This shaft turns a motor's rotor at 3,000 rpm and gives 1.8 N m peak to a coupling, with 200 N radial load at −23.75 and 80 N axially. Stations are in mm behind the flange face: coupling hub, bore 12, −19.5 to −3.5, with a 4 × 4 × 12 key centred at −11; collar, bore 15, −3.5 to 3; 6202 bearing, 4 to 15, held both ways; steel core and brass rings, bore 18 H7, 30 to 110, shrunk on and running hot; ring magnet, bore 15, 128 to 134; 6001 bearing, 137.5 to 145.5; sensor holder, bore 8 and 10 deep, from 146. A magnet cage at 104.5 to 106 and the ring magnet share one angular position, set by flats about 6.5 from the axis in line with the key; 1,000 a year.

Where the 12 mm end meets the 15 mm seat, bending is 200 N × 20.25 mm = 4.05 N m, or 24 MPa, and the keyseat just ahead sees about the same. C45 carries that easily. The shaft is turned from both ends and its bearing and core seats are ground between 60 degree centres, so that they run true to each other.

The largest diameter, 20 mm, lies between the front bearing and the rotor and is a shoulder for both. From there the steps only get smaller toward the rear, so core, magnet and bearing all slide on from that end. A 14.3 mm groove takes a circlip ahead of the front bearing.

The core seat is 18.04 mm, because brass grows more than steel and rings on a plain 18 mm seat would loosen. One flat, 6.5 mm from the axis, runs from 104 to 137.5 and clocks both cage and ring magnet. It lies on the keyseat's side, so one milling set-up does both.

The model, in build123d:

```python
"""Shaft."""

import math
from build123d import *

EDGE, LEAD = 0.3, 0.5  # broken edges and lead-in chamfers
FRONT_BEARING = (15, 35, 11)
FRONT_BEARING_AT = 4
SHAFT_GROOVE_D = 14.3
SHAFT_GROOVE_W = 1.1
REAR_BEARING = (12, 28, 8)
REAR_BEARING_AT = 137.5
SHEETS = 140
SHEET_T = 0.5
STACK_AT, STACK_L = 35, SHEETS * SHEET_T
ROWS = 3
MAGNET_L = 23
MAGNETS_AT = STACK_AT + (STACK_L - ROWS * MAGNET_L) / 2
CAGE_END = 1.5
CORE_BORE = 18
CORE_L = ROWS * MAGNET_L + CAGE_END
CORE_AT = MAGNETS_AT - CAGE_END
RING_T = 4
ROTOR_AT, ROTOR_L = CORE_AT - RING_T, CORE_L + CAGE_END + 2 * RING_T
TIMING_FLAT, TIMING_FLAT_AT = 6.5, CORE_AT + CORE_L - LEAD
HALL_MAGNET_AT = 128  # leaves 3.5 before the rear bearing for a puller
HOLDER_AT = 146
SHAFT_FROM, SHAFT_TO, HUB_AT = -19, 155, -3.5
HUB_BORE = 12
KEY_W = 4
KEY_L = 12
KEY_AT = -11
KEYSEAT_DEPTH = 2.5
KEY_FOOT = HUB_BORE / 2 - KEYSEAT_DEPTH
CENTRE_DEPTH = 2.5  # 60 degree centre holes
FRONT_JOURNAL, REAR_JOURNAL = FRONT_BEARING[0] + 0.01, REAR_BEARING[0] + 0.01  # k5, which is 0.01 tight in the rings
CORE_SEAT = CORE_BORE + 0.04  # ground h5 on this size, so that the brass rings' H7 bores stay tight in a hot motor
SHAFT_STEPS = [
    (11.98, HUB_AT),  # hub seat, 12 f7
    (14.96, FRONT_BEARING_AT - SHAFT_GROOVE_W),  # collar seat
    (SHAFT_GROOVE_D, FRONT_BEARING_AT),
    (FRONT_JOURNAL, FRONT_BEARING_AT + FRONT_BEARING[2]),
    (20, ROTOR_AT),
    (CORE_SEAT, ROTOR_AT + ROTOR_L),
    (17, HALL_MAGNET_AT),
    (14.94, REAR_BEARING_AT),  # ring magnet seat
    (REAR_JOURNAL, HOLDER_AT),
    (7.96, SHAFT_TO),  # holder seat
]


def half_section(points):
    """The sketch that a turned piece is revolved from; points are (diameter, z)."""
    with BuildSketch(Plane.XZ) as section:
        with BuildLine():
            Polyline(*[(d / 2, z) for d, z in points], close=True)
        make_face()
    return section.sketch


def shaft_outline():
    """(diameter, z) from the front end to the rear. Seats that something is pushed on from their end have a lead-in, except the front bearing's, where the bearing's own rounded bore edge does that."""
    points, start = [], SHAFT_FROM
    sizes = [0, *[d for d, _ in SHAFT_STEPS], 0]
    for k, (d, end) in enumerate(SHAFT_STEPS):
        front = (LEAD if k == 0 else EDGE) * (k in (0, 1))
        rear = (LEAD if sizes[k + 2] == 0 else EDGE) * (k >= 5)
        points += [(d - 2 * front, start), (d, start + front)] if front else [(d, start)]
        points += [(d, end - rear), (d - 2 * rear, end)] if rear else [(d, end)]
        start = end
    return points


with BuildPart() as shaft:
    centre_d = 2 * CENTRE_DEPTH * math.tan(math.radians(30))
    revolve(half_section([(0, SHAFT_FROM + CENTRE_DEPTH), (centre_d, SHAFT_FROM), *shaft_outline(), (centre_d, SHAFT_TO), (0, SHAFT_TO - CENTRE_DEPTH)]), Axis.Z)
    with BuildSketch(Plane.YZ.offset(KEY_FOOT)), Locations((0, KEY_AT)):
        SlotOverall(KEY_L, KEY_W, rotation=90)
    extrude(amount=KEY_W, mode=Mode.SUBTRACT)
    with Locations((TIMING_FLAT, 0, TIMING_FLAT_AT)):
        Box(CORE_BORE, CORE_BORE, SHAFT_TO - TIMING_FLAT_AT, align=(Align.MIN, Align.CENTER, Align.MIN), mode=Mode.SUBTRACT)

result = shaft.part
```
